We need the arm between an aluminium stem and a metal detector's coil. It must contain no metal. Volume is 20 a year, and no moulds can be made.

Datum: the stem's axis at its 48 mm collar. Ahead of the collar a spigot projects, 27.8 mm in diameter and 30 mm long; the arm stays on it for good. The coil hangs on a hinge 283 mm ahead and 29 mm below. Its lug is 12 mm thick with a 1.5 mm rubber washer on each side, and an 8 mm nylon screw squeezes the stack.

The arm slopes 5° down in use. The coil tilts 15° either way. In one direction the lug's horn must stop it; the horn then reaches 22.5 mm behind the hinge. In the other the coil's rim must stop against the arm's underside; with the coil level, the rim's top edge lies 181 mm behind the hinge and 24 mm below it. Two leads, 5 and 4.5 mm, come through the stem and must leave downward just past the spigot. Bumps load the hinge with 40 N. It is used outdoors.

A bent, hollow arm without metal or a mould points to sintered PA12. The main length is a 34 × 42 mm box with 3 mm walls. Its weakest section is at the lead exit, 44 mm from the collar, where 40 N × 239 mm gives about 2.7 MPa.

At the stem a round neck, 52 mm across, seats against the collar's face. Its 28 mm bore leaves 0.2 mm on the spigot's diameter for glue. The 14 mm exit hole passes both leads side by side, and with the bore it also lets loose powder out. With the arm 5° down, the hollow's closed front end lies 15 mm lower than the edge of the exit hole and would hold about 36 ml of water. A 6 mm hole through the underside, 218 mm from the collar, drains it there.

From 222 mm the arm is solid and drops to the hinge. There a 15 mm slot takes lug and washers between two 9.5 mm cheeks, which the nylon screw can draw together. The slot's back lies 22.5 mm behind the pivot, so the lug's horn meets it at 15° of tilt. The box's underside lies 8 mm above the pivot, measured square to the arm; at 15° the other way the coil's rim has risen to 7.8 mm, and so stops there.

The part in CadQuery (millimetres):

```python
"""Extension. Hollow; the origin is on the stem's axis at its collar."""

import math
import cadquery as cq

WRIST_TILT = 5
STEM_SPIGOT_D = 28
STEM_SPIGOT_L = 30
EXTENSION_W, EXTENSION_H, EXTENSION_WALL, EXTENSION_NECK_D, EXTENSION_NECK_L, EXTENSION_KNEE = 34, 42, 3, 52, 14, 222
HINGE_AT, HINGE_R, FORK_GAP, LEAD_OUT = (-283, -29), 15, 15, 44
COIL_TILT, HORN, HORN_R = 15, 18, 2  # the rim meets the extension one way, the lug's horn the back of the fork the other
FORK_BACK = (HORN - HORN_R) * math.sqrt(2) * math.sin(math.radians(45 + COIL_TILT + WRIST_TILT)) + HORN_R

half, wall, (hinge_y, hinge_z) = EXTENSION_H / 2, EXTENSION_WALL, HINGE_AT
side = cq.Workplane("YZ", origin=(-EXTENSION_W / 2, 0, 0))

arm = (
    side.polyline([
        (-EXTENSION_NECK_L, half),
        (-EXTENSION_KNEE, half),
        (hinge_y - 8.5, hinge_z + 12.3),
        (hinge_y + 6, hinge_z - 13.7),
        (-EXTENSION_KNEE - 2, -half),
        (-EXTENSION_NECK_L, -half),
    ])
    .close()
    .extrude(EXTENSION_W)
    .edges(cq.selectors.NearestToPointSelector((0, -EXTENSION_KNEE, half)))
    .fillet(4)
    .edges(cq.selectors.NearestToPointSelector((0, -EXTENSION_KNEE - 2, -half)))
    .fillet(6)
)
arm = arm.union(side.moveTo(*HINGE_AT).circle(HINGE_R + 0.2).extrude(EXTENSION_W))
arm = arm.union(cq.Workplane("XZ").circle(EXTENSION_NECK_D / 2).extrude(EXTENSION_NECK_L))

hollow = (
    cq.Workplane("XZ", origin=(0, -STEM_SPIGOT_L - 4, 0))
    .rect(EXTENSION_W - 2 * wall, EXTENSION_H - 2 * wall)
    .extrude(EXTENSION_KNEE - STEM_SPIGOT_L - 4)
    .edges("|Y")
    .fillet(3)
)
arm = arm.cut(hollow)
arm = arm.cut(cq.Workplane("XZ").circle(STEM_SPIGOT_D / 2).extrude(STEM_SPIGOT_L + 4))

underside = cq.Workplane("XY", origin=(0, 0, -half))
arm = arm.cut(underside.moveTo(0, -LEAD_OUT).circle(14 / 2).extrude(wall + 1))
arm = arm.cut(underside.moveTo(0, 4 - EXTENSION_KNEE).circle(6 / 2).extrude(wall + 1))  # drains the hollow at its lowest end

fork = (
    cq.Workplane("YZ", origin=(-FORK_GAP / 2, hinge_y, hinge_z))
    .polyline([(-20, 40), (FORK_BACK, 40), (FORK_BACK, -20), (-20, -20)])
    .close()
    .extrude(FORK_GAP)
)
arm = arm.cut(fork)
arm = arm.cut(side.moveTo(*HINGE_AT).circle(8.3 / 2).extrude(EXTENSION_W))

result = arm
```
